A spray wand has to screw onto its shut-off valve and come off again for cleaning. This fitting joins the two.

- Valve side: female G1/4 thread, 9 mm deep, with a 7 mm passage behind it.
- Wand side: stainless tube, 10 mm outside and 8 mm inside, joined permanently.
- Liquid: disinfectant at 3 bar, outdoors.
- Knocks: 10 N at the wand's tip, 0.7 m away, so 7 N m here.
- It must be tightened with an ordinary spanner, without gripping the tube.
- 50 a year.

Disinfectant rules out plated steel, and the tube is stainless, so the fitting is turned from 304 bar and silver brazed to it.

The G1/4 stub is 8 mm long, 1 mm short of the valve's thread, so the collar seats before the stub bottoms. The bore is 7 mm, as in the valve. That leaves over 2 mm of wall under the thread: 7 N m on about 125 mm³ is 56 MPa.

At the other end a socket 8 mm deep and 10.1 mm wide takes the tube with a 0.05 mm gap all round for the solder. Its outside is 14 mm, a wall of nearly 2 mm. The socket's floor stops the tube at the right depth.

Between them is a 19 mm collar, 8 mm long, with two flats 17 mm apart for a standard spanner. A cone leads from the collar down to the socket.

The model, in CadQuery:

```python
"""Lance union."""

import cadquery as cq

LANCE_D = 10
UNION_L = 18
PIPE_D = 13.157
UNION_BORE = 7
SIDES = (1, -1)


def turned(profile):
    """A profile of (diameter, z) revolved about z."""
    return (
        cq.Workplane("XZ")
        .polyline([(d / 2, z) for d, z in profile])
        .close()
        .revolve(360, (0, 0, 0), (0, 1, 0))
    )


UNION_OUT = [(11, -8), (PIPE_D, -7), (PIPE_D, 0), (18, 0), (19, 0.5), (19, 8), (14, 10), (14, UNION_L)]
UNION_FLATS, SOCKET_D, SOCKET_L = 17, LANCE_D + 0.1, 8

union = turned([
    *UNION_OUT,
    (SOCKET_D, UNION_L),
    (SOCKET_D, UNION_L - SOCKET_L),
    (UNION_BORE, UNION_L - SOCKET_L),
    (UNION_BORE, UNION_OUT[0][1]),
])
flats = (
    cq.Workplane("XY")
    .pushPoints([(0, s * (UNION_FLATS / 2 + 12) / 2) for s in SIDES])
    .rect(20, 12 - UNION_FLATS / 2)
    .extrude(UNION_L)
)

result = union.cut(flats)
```
